A driverless truck has a laser scanner sunk into its deck, with an emergency stop button on a hood behind it. This part carries both from a vertical steel beam.

Positions are from the scanner's axis and its base, which is 114 mm above the floor:

- Beam: its front face is 92 mm behind the axis. It has two M6 threads, 66 mm either side and 26 mm up.
- Scanner: 0.8 kg, base 106 mm square, M5 threads in an 80 mm square. A plug 22 wide and 48 long hangs 16 mm below the base's middle.
- Hood: four standoffs with M5 studs, 66 mm either side, 53 and 71 mm behind the axis.
- Below: a servo drive against the beam, its top 8 mm under the base.
- Cables pass on both sides and need tying.
- Load: a hand leaning on the button, 500 N, 62 mm behind the axis.
- Indoors, 200 a year.

Everything hangs from one face, so a single angle does the job: a level shelf with a flange turned up against the beam. Turned down, the flange would meet the servo drive. The shelf is 160 mm wide, and 3 mm thick, which leaves 5 mm to the drive.

A hand on the button acts 28.5 mm from the middle of the flange, so it bends the sheet with 14 N m. At the fold, over the full width, that gives about 60 MPa. Mild steel S235 is enough.

A 26 x 52 mm window lets the plug through, and four 5.5 mm holes take the scanner's screws from below. The hood's standoffs screw into M5 threads in the sheet, so they need no nuts underneath. Four 6 mm holes near the sides take cable ties. The blank is laser-cut, folded once with a 3 mm inside radius, drilled and tapped, and zinc plated.

The model, in CadQuery:

```python
"""Scanner shelf. The origin lies under the scanner, on the shelf."""

import cadquery as cq

CLEAR = {3: 3.4, 4: 4.5, 5: 5.5, 6: 6.6, 8: 9}
SCANNER_Y = -100
SCANNER_Z = 114
LIDAR_SCREWS = 80
LIDAR_OUTLET = (48, 22, 16)
HOOD_SCREWS = [(66, -47), (66, -29)]
BEAM_T = 8
SHELF_T, SHELF_HALF, SHELF_BOLT, SHELF_TIE_X, SHELF_TIE_Y = 3, 80, (66, 140), 72, (-140, -88)


def mirrored(half):
    """A symmetric outline from the points of its right half."""
    return [*half, *[(-x, y) for x, y in reversed(half) if x]]


back = -BEAM_T - SHELF_T / 2 - SCANNER_Y
front_face, back_face = back - SHELF_T / 2, back + SHELF_T / 2
top = SHELF_BOLT[1] - SCANNER_Z + 14

# The folded sheet
shelf = (
    cq.Workplane("YZ")
    .polyline([(-50, -SHELF_T), (back_face, -SHELF_T), (back_face, top), (front_face, top), (front_face, 0), (-50, 0)])
    .close()
    .extrude(SHELF_HALF, both=True)
)
shelf = shelf.edges(cq.selectors.NearestToPointSelector((0, front_face, 0))).fillet(SHELF_T)
shelf = shelf.edges(cq.selectors.NearestToPointSelector((0, back_face, -SHELF_T))).fillet(2 * SHELF_T)

# Screw holes and the window for the lidar's cable outlet, about the origin
window = (
    cq.Workplane("XY")
    .box(LIDAR_OUTLET[1] + 4, LIDAR_OUTLET[0] + 4, 4 * SHELF_T)
    .edges("|Z")
    .fillet(3)
)
shelf = (
    shelf.cut(window)
    .copyWorkplane(cq.Workplane("XY"))
    .rarray(LIDAR_SCREWS, LIDAR_SCREWS, 2, 2)
    .hole(CLEAR[5], SHELF_T)
)

shelf = (
    shelf.copyWorkplane(cq.Workplane("XY"))
    .pushPoints(mirrored([(SHELF_TIE_X, y - SCANNER_Y) for y in SHELF_TIE_Y]))
    .hole(6, SHELF_T)  # for cable ties
    .copyWorkplane(cq.Workplane("XY"))
    .pushPoints([(x, y - SCANNER_Y) for x, y in mirrored(HOOD_SCREWS)])
    .hole(5, SHELF_T)
    .copyWorkplane(cq.Workplane("XZ", origin=(0, front_face, 0)))
    .pushPoints([(x, z - SCANNER_Z) for x, z in mirrored([SHELF_BOLT])])
    .hole(CLEAR[6], SHELF_T)
)

result = shelf
```
